- Closes the gear room of a small steering servo, carries the upper shaft ends and mounts the servo.
- Datum: middle of the servo's underside, x toward the output, z up. The case below is 40 x 20 mm at z 23.7, with a lip 1 mm high.
- Mounting plate: top face z 26, opening 41 x 20.5 mm, four screws on 49.5 x 10 mm.
- Output bush at x 9.8: 9.02 to 9.04 mm outside, 3 long, lower face z 32.9, up to 100 N. A 5.96 mm shaft passes through it. The horn turns from z 37.6 up.
- Pins, 1.515 mm, end at z 34.8: x -1.2 (61 N, gears up to z 32.35, the top wheel 14.8 mm across from z 30.75 up) and x -10.2 (gear up to z 33).
- Output wheel 17.3 mm across, z 27.4 to 30.4. Its lug, 2 mm wide at radius 5 to 7.4, reaches z 32.4 and must stop 90 degrees either side of +x, against 95 N.
- Case screws, 2 mm, rise to z 29.7 at ±17.65, ±7.65.
- Grit and wet grass; 100,000 yearly.

Bearing loads, end stops and mounting tabs all meet in this cover, so it is one injection moulding in PA6-GF30. The side walls are 1 mm thick, which leaves 17.9 mm for the 17.3 mm wheel.

The bush presses into an 8.97 mm seat, up to a shoulder. Both pin sockets are drilled to 1.5 mm in a jig that locates in this seat, because moulded holes would scatter too much. The centre pin's 61 N over 1.5 x 1.95 mm is 21 MPa, so a cross rib leads it from the boss into the side walls.

The lug meets two ribs 1.6 mm thick, each with a 3 mm buttress behind it.

The tabs are 2.4 mm thick, with a gusset on top and a 0.3 mm blend at the root. Their 4.5 mm holes are slotted to the ends. The case screws reach 6 mm into 1.65 mm pilot holes and form their own threads.

The part in FreeCAD (millimetres):

```python
"""Top cover."""

import FreeCAD as App
import Part
from FreeCAD import Vector
import math

CASE_L, CASE_W, CASE_R = 40, 20, 1  # at the upper seam
UPPER_SEAM = 23.7
SEAM_EDGE, BLEND = 0.12, 0.3  # broken edges at the seams; rounded edges elsewhere
DRAFT = 0.5
BOSS_DRAFT = 1
LEAD = 0.3
EDGE = 0.1
CLEAR = 0.2
END_PLAY = 0.25
WHEEL_GAP = 0.35  # between wheels that overlap, more than their end play
WALL, THIN_WALL, RIB, INSIDE_R = 1.2, 1, 0.9, 0.4
SCREW_X, SCREW_Y = 17.65, 7.65  # case screws
COVER_POST_R = 1.9
POST_BLEND = 0.45
MOTOR_SHOULDER, CABLE_SHOULDER, RAMP_TOP, ROOF = 33, 32.6, 35.5, 35.9
RAMP_X = (-18, -2.8, 17)  # foot, top and far end of the ramp along each side wall
ROOF_X, ROOF_W, ROOF_DRAFT = (-15.8, 18.2), 17.6, 4
LABEL_X, LABEL_W, LABEL_DEPTH = (-15, -3.6), 15.8, 0.25
GROOVE_X, GROOVE_W, ISLAND_R = -2.3, 1.1, 2
DIMPLE_X, DIMPLE_D, DIMPLE_DEPTH = -5.9, 2.4, 0.3
SWELL_D, SWELL_H = 3.8, 0.2
BOSS_D, BOSS_TOP_D, BOSS_TOP, BOSS_BLEND = 12.4, 11.2, 36.8, 0.6
TAB_SPAN, TAB_W, TAB_UNDER, TAB_TOP, TAB_R = 54.5, 17.8, 26, 28.4, 1.4
MOUNT_X, MOUNT_Y, MOUNT_D, MOUNT_SLOT = 49.5, 10, 4.5, 2.4  # hole pattern of the standard-size servo bay
GUSSET_W, GUSSET_H, GUSSET_X, GUSSET_R = 1.5, 0.85, (22, 24.6), 0.45
PILOT_D, PILOT_TOPS = 1.65, (31.6, 33.8)  # for the case screws, cored up to the roof at each end
STOP_T, STOP_R, BUTTRESS_L = 1.6, 4.6, 3  # end-stop ribs: thickness, inner radius and the buttress behind each
STAGES = [(0.3, 10, 50, 0.4, 1), (0.3, 12, 48, 0.4, 2.2), (0.3, 12, 48, 0.4, 1.6), (0.4, 13, 42, 0.4, 3)]
CENTRES = [module * (pinion + wheel) / 2 for module, pinion, wheel, *_ in STAGES]
FACES = [stage[-1] for stage in STAGES]
OUTPUT_X = 9.8
CENTRE_X = OUTPUT_X - CENTRES[3]
MOTOR_X = CENTRE_X - CENTRES[0]
WHEEL_1_Z = 23.5  # undersides of the gears
WHEEL_2_Z = WHEEL_1_Z + FACES[0] + WHEEL_GAP
GEAR_3_Z = WHEEL_2_Z + FACES[1]
WHEEL_4_Z = GEAR_3_Z + WHEEL_GAP
WHEEL_3_Z = WHEEL_4_Z + FACES[3] + WHEEL_GAP
TRAIN_TOP = WHEEL_3_Z + FACES[2]
GEAR_2_TOP = 33  # a hub above its pinion lengthens the second gear's bore
PIN_BOSS_D = 3.6
PIN_SOCKET_D = 1.5
SOCKET_TOP = 34.9
SOCKET_LEAD = 0.15
DRILL_POINT = 118
JOURNAL_D = 6
BUSH_D, BUSH_L, BUSH_Z, BUSH_SEAT_D = 9, 3, 32.9, 8.97  # the bush is sold 0.02 to 0.04 over its size
LUG_R = (5, 7.4)
LUG_W = 2
SCREWS = [(sx * SCREW_X, sy * SCREW_Y) for sx in (-1, 1) for sy in (-1, 1)]
COVER_SOCKETS = [(MOTOR_X, GEAR_2_TOP + END_PLAY), (CENTRE_X, TRAIN_TOP + END_PLAY)]  # place and mouth


def lean(height, draft=DRAFT):
    return abs(height) * math.tan(math.radians(draft))


def top_edges(shape):
    return max(shape.Faces, key=lambda f: f.CenterOfMass.z).Edges


def bottom_edges(shape):
    return min(shape.Faces, key=lambda f: f.CenterOfMass.z).Edges


def rounded_wire(corners, z):
    """A level wire through right-angled corners, each given as (x, y, radius)."""
    points = [Vector(x, y, z) for x, y, r in corners]
    bends = []
    for i, (x, y, r) in enumerate(corners):
        corner = points[i]
        back = (points[i - 1] - corner).normalize()
        ahead = (points[(i + 1) % len(points)] - corner).normalize()
        middle = corner + (back + ahead) * (r * (1 - math.sqrt(0.5)))
        bends.append((corner + back * r, middle, corner + ahead * r))
    edges = []
    for i, (start, middle, end) in enumerate(bends):
        edges.append(Part.LineSegment(bends[i - 1][2], start).toShape())
        if corners[i][2]:
            edges.append(Part.Arc(start, middle, end).toShape())
    return Part.Wire(edges)


def plate(length, width, z, radius=0, x=0, y=0):
    a, b = length / 2, width / 2
    return rounded_wire([(x + a, y - b, radius), (x + a, y + b, radius), (x - a, y + b, radius), (x - a, y - b, radius)], z)


def drafted(length, width, start, end, radius=0, x=0, y=0, draft=DRAFT):
    """A plate drawn from one height to another, narrowing on the way."""
    inset = lean(end - start, draft)
    near = plate(length, width, start, radius, x, y)
    far = plate(length - 2 * inset, width - 2 * inset, end, radius - inset if radius else 0, x, y)
    return Part.makeLoft([near, far], True, True)


def across(points, width):
    """A side view drawn across a width."""
    outline = [Vector(x, -width / 2, z) for x, z in points]
    return Part.Face(Part.makePolygon(outline + outline[:1])).extrude(Vector(0, width, 0))


def turned(*points, x=0, y=0):
    """A round solid through (diameter, height) points, about an upright axis."""
    outline = [Vector(0, 0, points[0][1]), *[Vector(d / 2, 0, z) for d, z in points if d], Vector(0, 0, points[-1][1])]
    profile = Part.Face(Part.makePolygon(outline + outline[:1]))
    return profile.revolve(Vector(0, 0, 0), Vector(0, 0, 1), 360).translated(Vector(x, y, 0))


def boss(d, tip, root, x=0, y=0, draft=BOSS_DRAFT):
    """A drafted round boss or core pin, d across at its tip."""
    return turned((d, tip), (d + 2 * lean(tip - root, draft), root), x=x, y=y)


def socket(d, mouth, floor, lead=LEAD, x=0, y=0, draft=0):
    """A blind seat with a lead-in at its mouth."""
    return turned((d + 2 * lead, mouth), (d, mouth + math.copysign(lead, floor - mouth)), (d - 2 * lean(floor - mouth, draft), floor), x=x, y=y)


def pin_socket(mouth, floor, x, stock):
    """A gear pin's socket, which ends in the drill's point; with stock, the smaller hole that is cored for it."""
    d = PIN_SOCKET_D
    if stock:
        return socket(d - 2 * stock, mouth, floor, SOCKET_LEAD + stock, x=x)
    way, point = math.copysign(1, floor - mouth), d / 2 / math.tan(math.radians(DRILL_POINT / 2))
    return turned((d + 2 * SOCKET_LEAD, mouth), (d, mouth + way * SOCKET_LEAD), (d, floor), (0, floor + way * point), x=x)


def room_outline(wall, post_r, z, inset=0, blend=POST_BLEND):
    """The inside of the case between its four corner posts."""
    end, side = CASE_L / 2 - wall - inset, CASE_W / 2 - wall - inset
    r = post_r + inset
    post_x, post_y = SCREW_X - r, SCREW_Y - r
    quarter = [(end, post_y, blend), (post_x, post_y, r), (post_x, side, blend)]
    half = quarter + [(-x, y, radius) for x, y, radius in quarter[::-1]]
    return rounded_wire(half + [(-x, -y, radius) for x, y, radius in half], z)


def wall_view(inset=0):
    """Side view of the top cover's walls, or of the room between them."""
    end = CASE_L / 2
    return [(-end, UPPER_SEAM), (end, UPPER_SEAM), (end, CABLE_SHOULDER - 1.5 * inset), (RAMP_X[2] - inset / 3, RAMP_TOP - inset),
            (RAMP_X[1], RAMP_TOP - inset), (RAMP_X[0], MOTOR_SHOULDER - inset), (-end, MOTOR_SHOULDER - inset)]


def roof_view(inset=0):
    """Side view of the roof, which slopes at both ends, or of the room under it."""
    start, end = RAMP_X[0] + inset / 2, CASE_L / 2 + EDGE - inset
    return [(start, UPPER_SEAM), (end, UPPER_SEAM), (end, CABLE_SHOULDER - inset / 4), (ROOF_X[1] - inset / 2, ROOF - inset),
            (ROOF_X[0] + inset / 2, ROOF - inset), (start, MOTOR_SHOULDER - inset)]


def cover_room():
    """The gear room under the top cover."""
    vault = across(roof_view(WALL), ROOF_W - 2 * WALL)
    vault = vault.makeFillet(INSIDE_R, [e for e in vault.Edges if e.CenterOfMass.z > CABLE_SHOULDER])
    inset = lean(ROOF - UPPER_SEAM)
    between_posts = Part.makeLoft([
        room_outline(THIN_WALL, COVER_POST_R, UPPER_SEAM),
        room_outline(THIN_WALL, COVER_POST_R, ROOF, inset, POST_BLEND - inset),
    ], True, True)
    room = across(wall_view(WALL), CASE_W).fuse(vault).removeSplitter()
    return room.common(between_posts).removeSplitter()


def mounting_tabs():
    knee, toe = GUSSET_X
    end, base = toe + (toe - knee) * GUSSET_R / GUSSET_H, TAB_UNDER + THIN_WALL
    side = [(end, base), (end, TAB_TOP - GUSSET_R), (knee, TAB_TOP + GUSSET_H)]
    gussets = across(side + [(-x, z) for x, z in side[::-1]], GUSSET_W)
    gussets = gussets.makeFillet(2 * GUSSET_W, [e for e in top_edges(gussets) if e.BoundBox.XLength < EDGE])
    gussets = gussets.makeFillet(GUSSET_R, [e for e in gussets.Edges
                                            if abs(e.CenterOfMass.y) > EDGE and e.CenterOfMass.z > TAB_TOP - GUSSET_R])
    roots = []
    root_w = TAB_W - 2 * BLEND
    for z, way in ((TAB_UNDER, -1), (TAB_TOP, 1)):
        reach = CASE_L / 2 - lean(z - UPPER_SEAM) + BLEND
        root = Part.makeBox(2 * reach, root_w, 2 * BLEND, Vector(-reach, -root_w / 2, z - BLEND))
        for x in (-reach, reach):
            root = root.cut(Part.makeCylinder(BLEND, root_w, Vector(x, -root_w / 2, z + way * BLEND), Vector(0, 1, 0)))
        roots.append(root)
    tabs = drafted(TAB_SPAN, TAB_W, TAB_UNDER, TAB_TOP, TAB_R, draft=BOSS_DRAFT)
    tabs = tabs.makeFillet(BLEND / 2, top_edges(tabs))
    for y in (-MOUNT_Y / 2, MOUNT_Y / 2):
        hole = Part.makeCylinder(MOUNT_D / 2, TAB_TOP, Vector(MOUNT_X / 2, y, 0))
        hole = hole.fuse(Part.makeBox(MOUNT_D, MOUNT_SLOT, TAB_TOP, Vector(MOUNT_X / 2, y - MOUNT_SLOT / 2, 0)))
        for angle in (0, 180):
            tabs = tabs.cut(hole.rotated(Vector(0, 0, 0), Vector(0, 0, 1), angle))
    for shape in (gussets, *roots):
        tabs = tabs.fuse(shape).removeSplitter()
    return tabs


def cover_skin():
    outside = drafted(CASE_L, CASE_W, UPPER_SEAM, BOSS_TOP, CASE_R)
    label_floor = ROOF - LABEL_DEPTH
    walls = across(wall_view(), 2 * CASE_W).common(outside).removeSplitter()
    rim = [e for e in walls.Edges if abs(e.CenterOfMass.y) > ROOF_W / 2 or e.CenterOfMass.x < THIN_WALL - CASE_L / 2]
    walls = walls.makeFillet(BLEND, [e for e in rim if e.CenterOfMass.z > CABLE_SHOULDER - THIN_WALL])
    walls = walls.makeChamfer(SEAM_EDGE, bottom_edges(walls))
    # roof, which stands in from the side walls
    skin = across(roof_view(), CASE_W)
    skin = skin.common(drafted(2 * CASE_L, ROOF_W, CABLE_SHOULDER - THIN_WALL, ROOF, draft=ROOF_DRAFT)).removeSplitter()
    skin = skin.makeFillet(BLEND, [e for e in skin.Edges if e.CenterOfMass.z > MOTOR_SHOULDER + BLEND])
    skin = skin.common(outside).removeSplitter()
    # label recess
    skin = skin.cut(drafted(LABEL_X[1] - LABEL_X[0], LABEL_W, ROOF, label_floor, BLEND, x=sum(LABEL_X) / 2, draft=ROOF_DRAFT))
    # cross groove, bent round the island over the centre pin
    outer_r, end = ISLAND_R + GROOVE_W, CASE_W / 2
    bend_y = math.sqrt(outer_r ** 2 - GROOVE_W ** 2)
    a, b, c, d, e, f, g, h, outer, inner = [Vector(GROOVE_X + x, y, RAMP_TOP) for x, y in (
        (0, -end), (GROOVE_W, -end), (GROOVE_W, -bend_y), (GROOVE_W, bend_y),
        (GROOVE_W, end), (0, end), (0, ISLAND_R), (0, -ISLAND_R), (outer_r, 0), (ISLAND_R, 0))]
    groove = Part.Wire([curve.toShape() for curve in (
        Part.LineSegment(a, b), Part.LineSegment(b, c), Part.Arc(c, outer, d), Part.LineSegment(d, e),
        Part.LineSegment(e, f), Part.LineSegment(f, g), Part.Arc(g, inner, h), Part.LineSegment(h, a))])
    skin = skin.cut(Part.Face(groove).extrude(Vector(0, 0, ROOF - RAMP_TOP))).removeSplitter()
    skin = skin.fuse(walls).removeSplitter()
    # dimple, and the swelling over the short pin
    skin = skin.cut(turned((DIMPLE_D, label_floor), (DIMPLE_D - 2 * DIMPLE_DEPTH, label_floor - DIMPLE_DEPTH), x=DIMPLE_X))
    skin = skin.fuse(turned((SWELL_D, label_floor), (SWELL_D / 2, label_floor + SWELL_H), x=MOTOR_X))
    # output boss
    skin = skin.fuse(turned((BOSS_D, ROOF), (BOSS_TOP_D, BOSS_TOP), x=OUTPUT_X)).removeSplitter()
    skin = skin.makeFillet(BOSS_BLEND, top_edges(skin))
    foot = Vector(OUTPUT_X, 0, ROOF)
    skin = skin.makeFillet(BOSS_BLEND, [e for e in skin.Edges if all(
        abs(v.Z - ROOF) < 1e-4 and abs(v.Point.distanceToPoint(foot) - BOSS_D / 2) < 1e-4 for v in e.Vertexes)])
    return skin.fuse(mounting_tabs()).removeSplitter()


def make_top_cover(stock=0):
    """The moulding has stock in the pins' sockets, which are drilled."""
    in_roof, rib_edge = ROOF - WALL / 2, GEAR_2_TOP + END_PLAY + CLEAR
    stop_x, stop_l = OUTPUT_X - (LUG_W + STOP_T) / 2, CASE_W / 2 - THIN_WALL / 2 - STOP_R
    cover = cover_skin().cut(cover_room()).removeSplitter()
    # bush housing and pin bosses, tied by a rib; a cross rib leads the centre pin's load into the walls
    cover = cover.fuse(boss(BUSH_D + 2 * THIN_WALL, BUSH_Z, in_roof, x=OUTPUT_X)).removeSplitter()
    cover = cover.fuse(drafted(OUTPUT_X - MOTOR_X, RIB, in_roof, rib_edge, x=(OUTPUT_X + MOTOR_X) / 2, draft=BOSS_DRAFT)).removeSplitter()
    cover = cover.fuse(drafted(RIB, CASE_W - THIN_WALL, RAMP_TOP - WALL / 2, rib_edge, x=CENTRE_X, draft=BOSS_DRAFT)).removeSplitter()
    for x, thrust_face in COVER_SOCKETS:
        cover = cover.fuse(boss(PIN_BOSS_D, thrust_face, in_roof, x=x)).removeSplitter()
        cover = cover.cut(pin_socket(thrust_face, SOCKET_TOP, x, stock)).removeSplitter()
    # end stops for the output gear's lug, each with its buttress
    buttress_l = BUTTRESS_L + STOP_T / 2
    for side in (-1, 1):
        stop = (STOP_T, stop_l, stop_x, side * (STOP_R + stop_l / 2))
        buttress = (buttress_l, WALL, stop_x - buttress_l / 2, side * sum(LUG_R) / 2)
        for length, width, x, y in (stop, buttress):
            rib = drafted(length, width, WHEEL_3_Z + CLEAR, RAMP_TOP - WALL / 2, x=x, y=y, draft=-DRAFT)
            cover = cover.fuse(rib).removeSplitter()
    # bush seat and shaft hole
    cover = cover.cut(socket(BUSH_SEAT_D, BUSH_Z, BUSH_Z + BUSH_L, x=OUTPUT_X)).removeSplitter()
    cover = cover.cut(boss(JOURNAL_D + 2 * CLEAR, BOSS_TOP, BUSH_Z, x=OUTPUT_X)).removeSplitter()
    # pilot holes
    for x, y in SCREWS:
        cover = cover.cut(socket(PILOT_D, UPPER_SEAM, PILOT_TOPS[x > 0], LEAD, x, y, DRAFT))
    return cover.removeSplitter()


result = make_top_cover()
Part.show(result)
```
